One ring in the stack of a rotary switch serves as the fixed half of a grease damper. A drum on the shaft turns inside it.

- The drum is 20 mm long, 36.2 across at its front end and 36.6 at its rear, with a straight taper. It needs 0.5 mm free at each end of this ring. A flat plate closes the ring in front; behind it lies the next ring of the stack, whose inside is hollow for the first 1.2 mm.
- Damping wanted: 0.015 to 0.025 N·m·s, with grease of 10 Pa·s.
- The drum may not touch. The shaft's bearings let it move 0.15 mm off centre, and its play on the shaft's square 0.1 more.
- Four tie rods clamp the stack. They lie at radius 23, every 90°, in insulating sleeves 5.6 across.
- The stack is 57 mm across.
- The grease holds no silicone; the room is at 5 to 40 °C.

Number a year: 600.

The gap decides this part. A film 0.4 mm thick gives 2π × 10 × 0.0182³ × 0.020 / 0.0004 = 0.019 N·m·s, the middle of the range, and still leaves 0.15 when the drum runs 0.25 off centre, or 0.05 if the ring also sits 0.1 off the other way on its sleeves. The bore is therefore 37.0 mm at the drum's front end and opens by 0.6° a side, parallel to the drum. That taper lets the mould's core draw, so a ring pressed in bakelite needs no boring.

One need is missed as drawn: the drum can still touch. The flat plate in front bears the shaft and has the same play on the sleeves as the ring. If the two sit 0.1 off in opposite ways, the sum is 0.25 + 0.1 + 0.1 = 0.45 mm, more than the film. Ring and plate are both 57 mm across where they meet, so a split collar bored to 57 must hold them flush there while the tie rods are tightened. That leaves the 0.15.

The length is 21 mm: the drum plus 0.5 at each end. The mould's halves meet 0.5 from the front, level with the drum's front edge, so no parting line crosses the film.

The outside starts at the stack's 57 mm and has the same draft. The rod holes are 5.8 at the parting line and widen to 6.2 at the rear. The thinnest wall, between hole and bore, is about 1.2 mm there. It carries only clamping pressure.

CAD program (build123d, mm):

```python
"""Slip housing. Its bore is one cone, which the damper drum runs in."""

from math import cos, radians, sin, tan
from build123d import *

DRAFT = 0.6
SLOPE = tan(radians(DRAFT))
CORE = 57
CHAMBER = 37
TIE_RADIUS = 23
SLEEVED_HOLE = 5.8
SLIP_HOUSING = 21
END_FLOAT = 0.5
SLIP_WAIST = END_FLOAT
ON = (Align.CENTER, Align.CENTER, Align.MIN)


def polar(radius, angle):
    return radius * cos(radians(angle)), radius * sin(radians(angle))


def outline(*points, plane=Plane.XY):
    with BuildSketch(plane) as shape:
        with BuildLine():
            Polyline(*points, close=True)
        make_face()
    return shape.sketch


def half_section(*points):
    """Points (radius, z) of a piece that is round about z."""
    return outline(*points, plane=Plane.XZ)


def flared(d, length):
    """The room of a core pin along +z, which widens from d."""
    with BuildPart() as room:
        Cone(d / 2, d / 2 + length * SLOPE, length, align=ON)
    return room.part


TIE_RODS = [polar(TIE_RADIUS, 45 + 90 * k) for k in range(4)]
length = SLIP_HOUSING
waist = SLIP_WAIST
slope = SLOPE
chamber = CHAMBER

inner, outer = chamber / 2, CORE / 2
with BuildPart() as wall:
    revolve(half_section((inner, waist), (inner + waist * SLOPE, 0), (outer, 0), (outer - length * SLOPE, length), (inner + (length - waist) * slope, length)), Axis.Z)
    with Locations(*[(*spot, waist) for spot in TIE_RODS]):
        add(flared(SLEEVED_HOLE, length - waist), mode=Mode.SUBTRACT)
        add(flared(SLEEVED_HOLE, waist), rotation=(180, 0, 0), mode=Mode.SUBTRACT)

result = wall.part
```
